An engraver's console needs its top and sloping face as one piece, 3,000 a year. The datum is the middle of the edge where they meet; the face falls forward at 60° to the bench. End plates stand 231 mm apart, each with M3 x 8 screws 12 and 43.5 mm down the face and 6.3 mm behind it. The rear shell's upper edge lies 2 mm under the top surface, 30 mm back, and its lip covers the face from 60.5 mm down. A touch screen module, 84 x 55 x 5.5 mm, is pressed against the face from inside, centred 33 mm right and 32.25 mm down; users need about 75 x 50 mm of it. Two M12 switches, 11 and 30.5 mm left and right of the datum, and an M16 stop button, 73.5 mm right, sit 14 mm back on the top and are pressed by hand.

The section is the same from end to end, so the shell is extruded in 6063-T6 with 2 mm walls, cut to 231 mm and powder coated. One die costs less than a mould this size, and the metal takes the push on the stop button.

The top rests on the rear shell's edge. The face runs 63 mm down, so it tucks 2.5 mm behind the lip and needs no screws along its length.

Two open screw cores run inside the face, tapped M3 for 8 mm at each end for the end plates. They would stand in the screen's way, so they are milled off over 90 mm behind it, which clears the 84 mm module.

The window is 76.5 x 52.5 mm, smaller than the module, so the module bears on its rim. Its outer edge has a 0.5 mm chamfer because fingers run over it. The switch holes are 12.2 and 16.25 mm.

CAD program (CadQuery, mm):

```python
"""Front shell."""

import math
import cadquery as cq

EDGE_BREAK = 0.5
CONSOLE_L, CONSOLE_TOP, CONSOLE_TILT = 235, 30, 60
SHELL_T, END_T = 2, 2
SHELL_L = CONSOLE_L - 2 * END_T
LIP_S, LIP_LAP = 60.5, 2.5
PORT_D, PORT_CORE, PORT_GAP, PORT_THREAD = 5.8, 2.5, 1.2, 8
BUTTON_Y, POWER_X, KEY_X, STOP_X = 14, -11, 30.5, 73.5
SMALL_PANEL_HOLE, STOP_PANEL_HOLE = 12.2, 16.25
SCREEN_X, SCREEN_S, WINDOW_L, WINDOW_W, WINDOW_R = 33, 32.25, 76.5, 52.5, 2.5
SCREEN = (84, 55, 5.5)
RIB_GAP = 90  # the screw ribs are milled away behind the screen
FOAM = (76, 40, 3)
FOAM_SQUEEZE = 1
RETAINER_FACE = SHELL_T + SCREEN[2] + FOAM[2] - FOAM_SQUEEZE
SIN, COS = math.sin(math.radians(CONSOLE_TILT)), math.cos(math.radians(CONSOLE_TILT))


def slope(s, t):
    """The (y, z) of a point s down the console's face and t behind it."""
    return -s * COS + t * SIN, -s * SIN - t * COS


# the section's plane, with x into the console and y up its face
ACROSS = cq.Plane(origin=(0, 0, 0), xDir=(0, SIN, -COS), normal=(1, 0, 0))
FRONT_PORTS = [(6.3, -12), (6.3, -43.5)]


def front_wall():
    """The part of the console's wall that belongs to the front shell: the top, and the face down to under the lip."""
    low = LIP_S + LIP_LAP
    section = [
        (0, 0),
        slope(low, 0),
        slope(low, SHELL_T),
        (SHELL_T * (1 - COS) / SIN, -SHELL_T),
        (CONSOLE_TOP + SHELL_T * COS / SIN, -SHELL_T),
        (CONSOLE_TOP, 0),
    ]
    return (
        cq.Workplane("YZ")
        .polyline(section)
        .close()
        .extrude(SHELL_L / 2, both=True)
        .edges(cq.selectors.NearestToPointSelector((0, 0, 0)))
        .fillet(3)
    )


def port_bars(diameter, length, width, side):
    """Round bars along the ports, each with a web towards the face (side -1) or away from it (side 1)."""
    return (
        cq.Workplane(ACROSS)
        .pushPoints(FRONT_PORTS)
        .circle(diameter / 2)
        .extrude(SHELL_L / 2, both=True)
        .pushPoints([(x + side * length / 2, y) for x, y in FRONT_PORTS])
        .rect(length, width)
        .extrude(SHELL_L / 2, both=True)
    )


PANEL_HOLES = [(POWER_X, SMALL_PANEL_HOLE), (KEY_X, SMALL_PANEL_HOLE), (STOP_X, STOP_PANEL_HOLE)]

# open cores for the end plates' M3 screws
shell = (
    front_wall()
    .union(port_bars(PORT_D, PORT_D, SHELL_T, -1))
    .cut(port_bars(PORT_CORE, PORT_D * 0.6, PORT_GAP, 1))
)
for start in (-SHELL_L / 2, SHELL_L / 2 - PORT_THREAD):
    shell = shell.cut(
        cq.Workplane(ACROSS)
        .workplane(offset=start)
        .pushPoints(FRONT_PORTS)
        .circle(3 / 2)
        .extrude(PORT_THREAD)
    )

# screen
screen_plane = cq.Plane(
    origin=(SCREEN_X, *slope(SCREEN_S, 0)), xDir=(1, 0, 0), normal=(0, -SIN, COS)
)
pocket = (
    cq.Workplane(screen_plane)
    .workplane(offset=-SHELL_T)
    .rect(RIB_GAP, WINDOW_W)
    .extrude(-RETAINER_FACE)
)
window = (
    cq.Workplane(screen_plane)
    .placeSketch(cq.Sketch().rect(WINDOW_L, WINDOW_W).vertices().fillet(WINDOW_R))
    .extrude(-SHELL_T)
)
shell = (
    shell.cut(pocket)
    .cut(window)
    .faces(cq.selectors.DirectionMinMaxSelector(cq.Vector(0, -SIN, COS)))
    .wires(cq.selectors.LengthNthSelector(0))
    .edges()
    .chamfer(EDGE_BREAK)
)

for x, d in PANEL_HOLES:
    shell = shell.cut(
        cq.Workplane("XY").center(x, BUTTON_Y).circle(d / 2).extrude(-SHELL_T)
    )

result = shell
```
